Two of these pins go into every press, 40,000 a year. Each joins a link to one arm of the hand lever and lets them turn on each other.

Measured outward from the press's middle plane, the link's eye runs from 17 to 26 mm and the lever's from 26.3 to 41 mm. Both are bored 12 mm. Outside sits a round steel cap, 3 mm thick, with an 8.7 mm hole that opens outward to 13.7 mm at 120 degrees. Its inner face must stay at 41.3 mm, so the joint keeps its play.

A 14 mm rod moves along the middle plane, so one pin can't run right across. A casting that reaches 15.5 mm from that plane also comes as near as 13 mm to the pin's axis.

The link pushes with up to 2 kN. The joint is greased once, at assembly, and gets washed.

The pin has to hold link, lever and cap together from one side, so it is a shoulder rivet. Its head lies on the link's inner face. At 17 mm across and 2.5 mm thick, it clears both the casting and the rod.

The body is 11.9 mm, for 0.1 mm of play in the eyes. It ends in a square shoulder at 41.3 mm. The cap seats there, metal on metal, so riveting can't clamp the joint. Beyond it an 8.5 mm tenon is spread into the cap's countersink and finishes just below its face.

The link's 2 kN acts 4.8 mm from the lever's face. That is 9.6 Nm on 165 mm³, or 58 MPa, which is modest for the boron steel 23MnB4. The same steel forms cold, which suits 40,000 a year: the tenon is extruded, then head and shoulder are struck. Zinc plating protects it.

CAD program (FreeCAD, mm):

```python
"""Link pin. Its head lies on the link's inner face."""

import FreeCAD as App
import Part
from FreeCAD import Vector
from math import radians, sin, tan

SMALL_EDGE = 0.5
PIVOT_D, PIVOT_PLAY, END_PLAY, PIN_LEAD = 12, 0.1, 0.3, 0.4  # the end play leaves room for the coat on the eyes
LINK_Y = 17
LEVER_OUT = 41
CAP_T = 3
CAP_SINK = 13.7
RIVET_D, RIVET_RIM, MARK_D, MARK_DEPTH = 12.5, 0.3, 3, 0.6
TENON_D = 8.5
SINK_ANGLE = 120
PIN_HEAD_D = 17
PIN_HEAD_T = 2.5
PIN_R = (PIVOT_D - PIVOT_PLAY) / 2


def shoulder(r, z, lead=PIN_LEAD):
    """Where a pin steps down from radius r, with its lead-in."""
    return [(r, z - lead), (r - lead, z)]


def rivet_end(z):
    """The outline of a tenon that is spread into the countersink of a cap at z, up to the axis."""
    sunk = lambda d: z + CAP_T - (CAP_SINK - d) / 2 / tan(radians(SINK_ANGLE / 2))
    top = sunk(RIVET_D) + RIVET_RIM
    return [(TENON_D / 2, sunk(TENON_D)), (RIVET_D / 2, sunk(RIVET_D)), (RIVET_D / 2, top), (MARK_D / 2, top), (0, top - MARK_DEPTH)]


LEVER_CAP = LEVER_OUT + END_PLAY
AXLE_STEPS = [*shoulder(PIN_R, LEVER_CAP), (TENON_D / 2, LEVER_CAP)]

crown = LINK_Y - PIN_HEAD_T
head_r = PIN_HEAD_D / 2
bend = SMALL_EDGE * (1 - sin(radians(45)))
arc_start = Vector(head_r - SMALL_EDGE, 0, crown)
arc_end = Vector(head_r, 0, crown + SMALL_EDGE)

base = Part.LineSegment(Vector(0, 0, crown), arc_start).toShape()
edge = Part.Arc(arc_start, Vector(head_r - bend, 0, crown + bend), arc_end).toShape()
steps = [(head_r, LINK_Y), (PIN_R, LINK_Y), *AXLE_STEPS, *rivet_end(LEVER_CAP), (0, crown)]
outline = Part.makePolygon([arc_end] + [Vector(r, 0, z) for r, z in steps])

profile = Part.Face(Part.Wire([base, edge, *outline.Edges]))
pin = profile.revolve(Vector(0, 0, 0), Vector(0, 0, 1), 360)

result = pin
Part.show(result)
```
